The side door of a trailer is a 12 mm plywood panel in a metal frame, 1050 high overall. This is the frame's upright on the hinge side. Datum: hinge axis, with distances running into the door; depths from the door's outside face; mm.

- The fixed door frame ends 2 outside the axis. Leave a gap of about 4.
- Panel: edge at 24.5, depth 2.5 to 14.5, to be held on both faces.
- Foam seal: presses on the back, from 3 to 14, at depth 17.
- Two hinges lie on the outside face, 438 above and below the middle. Each has two 4 mm blind rivets, 14 from the axis and 44 apart, which set in about 2 mm of metal.
- The frame's other three sides hold panel and seal in the same way.
- Load: a 7 kg door, and 150 N of leaning on its free edge, 634 out.
- Rain and salt; 1,500 a year.

Panel groove, seal face and hinge seat all run the full height, so one extruded section can provide them. In 6063-T6 it also serves the other three sides, and a single die pays for all four.

The section is a box, 22 wide and 17 deep, with 2 mm walls. It starts 2 inside the axis, for the 4 mm gap, and its flat back covers the whole seal. Two lips, each 2.1 thick, reach 12 further and form a groove of 12.8 for the panel, which is bonded in. Plywood sold as 12 mm runs up to about 12.5, so a groove of 12.2 would keep some panels out by 0.3.

The ends are mitred at 45 degrees, so the groove runs on round the corners. The stile is 1050 long at its outer edge.

Four holes of 4.1 go through the outer wall only; the rivets set inside the hollow. Leaning and weight load each hinge with about 134 N sideways and 110 N downward, little for two 4 mm rivets. Anodising keeps off the salt.

The part in OpenSCAD (millimetres):

```openscad
/*
Hinge stile.

x runs into the door from the fixed frame's outer edge, with the hinge axis at x = 22.
y runs outward, with the door's outside face at y = 4; z runs up from the middle.
*/

$fn = 96;
eps = 0.01;

SIDES = [-1, 1];
DOOR_H = 1098;
FRAME_FACE = 4;
LEAF_A = 24;
LEAF_B = -13;
LEAF_LIP = 58;
PANEL_A = 46;
PANEL_B = 1.9;
// The panel's groove is 12.8 wide, for plywood of up to 12.5
LEAF_SECTION = [
    [LEAF_A, LEAF_B], [LEAF_LIP, LEAF_B], [LEAF_LIP, -10.9], [PANEL_A, -10.9],
    [PANEL_A, PANEL_B], [LEAF_LIP, PANEL_B], [LEAF_LIP, FRAME_FACE], [LEAF_A, FRAME_FACE]
];
LEAF_HOLLOW = [
    [LEAF_A + 2, LEAF_B + 2], [PANEL_A - 2, LEAF_B + 2],
    [PANEL_A - 2, FRAME_FACE - 2], [LEAF_A + 2, FRAME_FACE - 2]
];
HINGE_A = 22;
HINGE_V = 438;
HINGE_HOLE = 14;
HINGE_PITCH = 44;

STILE_HOLES = [for (s = SIDES, k = SIDES) [HINGE_A + HINGE_HOLE, s * HINGE_V + k * HINGE_PITCH / 2]];

module stile() {
    linear_extrude(height = DOOR_H, center = true)
        difference() {
            polygon(LEAF_SECTION);
            polygon(LEAF_HOLLOW);
        }
}

// 45 degree mitres at both ends, on lines from the fixed frame's outer corners at x = 0
module mitres() {
    rotate([90, 0, 0])
        linear_extrude(height = 100, center = true)
            polygon([[0, -DOOR_H / 2], [DOOR_H / 2, 0], [0, DOOR_H / 2]]);
}

module holes() {
    for (p = STILE_HOLES)
        translate([p[0], FRAME_FACE + eps, p[1]])
            rotate([90, 0, 0])
                cylinder(d = 4.1, h = 6 + eps);
}

difference() {
    intersection() {
        stile();
        mitres();
    }
    holes();
}
```
